An echo sounder's transducer looks down through the keel of a small boat, at the bottom of a dry tube. This part joins hull, tube and transducer. Heights are from the keel's outer face.
- Hull: ASA, 3 mm thick, flat here, with a 49.3 mm hole. The hull is open above when the part goes in.
- Tube: ABS pipe, 90 mm outside and 85 inside, its lower end at 9 mm.
- Transducer: body 44 mm, face flush with the keel. Its flange, 56 mm across, seats at 23 mm. It goes in from above and must come out again.
- It is held by a ring with four M4 screws on a 65 mm circle, which reach 10 mm below the seat.
- Seal: O-ring 44 x 2.5.
- The room round the tube is tested with 5 kPa of air before the transducer goes in; the tube is shut off from it. Afloat, the keel lies up to 120 mm under water.
- 150 a year, fresh and salt water.

Two bonds and a seal meet here, and all are round, so I turn it from ABS rod. ABS welds to both the pipe and the ASA hull.

A 49 mm pilot fills the hull's hole down to the keel face and centres the part. Above it a 90 mm shoulder lies on the hull with about 4,400 mm² of bond, and the pipe stands on that shoulder. A spigot of 84.7 mm rises 14 mm inside the pipe to hold it upright.

The bore is 44.4 mm. The O-ring lies in a counterbore 51 mm wide and 1.9 deep, so the flange squeezes it by 24 %. The test's air stays outside the tube, so it tries the bonds but not this seal. Afloat, 120 mm of water (1.2 kPa) on the 51 mm circle pushes the transducer up with only about 2.4 N, so the four screws mainly serve the seal.

Their threads are 11.5 mm deep and blind. Even the drill's point leaves 4.6 mm of ABS below it, so no screw can open a way for water.

The part in CadQuery (millimetres):

```python
"""Well foot. Drawn at its height in the boat, with the keel's outer face at z = 12; its pilot fills the hull's hole, and the transducer's O-ring lies in the counterbore."""

import cadquery as cq

BOND = 0.1  # glue line
PITCH = {3: 0.5, 4: 0.7, 5: 0.8, 6: 1, 12: 1.5}
HULL_WALL = 3.0
Z_BOTTOM = 12
Z_KEEL = Z_BOTTOM + HULL_WALL + BOND
WELL_D, WELL_WALL, Z_WELL_FOOT, Z_WELL, WELL_PILOT_D = 90, 2.5, 35, (21, 184), 49
DUCER_D = 44
CLAMP_SCREW_R = 32.5
CLAMP_THREAD = 11.5


def half_section(*points):
    """The section of a round piece, from (diameter, z)."""
    return cq.Workplane("XZ").polyline([(d / 2, z) for d, z in points]).close()


def drill_depth(thread, depth, runout=4):
    return depth + runout * PITCH[thread]


def tapped_hole(thread, depth, runout=4):
    """A blind metric thread down from the place, with the tap drill's hole and point beyond it."""
    core, floor = thread - PITCH[thread], -drill_depth(thread, depth, runout)
    outline = half_section((0, 0.5), (thread, 0.5), (thread, -depth), (core, -depth), (core, floor), (0, floor - 0.3 * core))
    return outline.revolve(360, (0, 0), (0, 1))


DUCER_BORE, DUCER_GLAND, WELL_SPIGOT_D = DUCER_D + 0.4, (51, 1.9), WELL_D - 2 * WELL_WALL - 0.3

floor = Z_WELL_FOOT - DUCER_GLAND[1]
foot = (
    half_section((DUCER_BORE, Z_BOTTOM), (WELL_PILOT_D, Z_BOTTOM), (WELL_PILOT_D, Z_KEEL), (WELL_D, Z_KEEL), (WELL_D, Z_WELL[0]), (WELL_SPIGOT_D, Z_WELL[0]),
                 (WELL_SPIGOT_D, Z_WELL_FOOT), (DUCER_GLAND[0], Z_WELL_FOOT), (DUCER_GLAND[0], floor), (DUCER_BORE, floor))
    .revolve(360, (0, 0), (0, 1))
    .faces("<Z").edges(cq.selectors.RadiusNthSelector(-1)).chamfer(0.7)
    .faces(">Z").edges(cq.selectors.RadiusNthSelector(-1)).chamfer(1)
)

clamp_hole = tapped_hole(4, CLAMP_THREAD).val()
clamp_holes = (
    cq.Workplane("XY", origin=(0, 0, Z_WELL_FOOT))
    .polarArray(CLAMP_SCREW_R, 0, 360, 4)
    .eachpoint(lambda loc: clamp_hole.moved(loc), True)
)

result = foot.cut(clamp_holes)
```
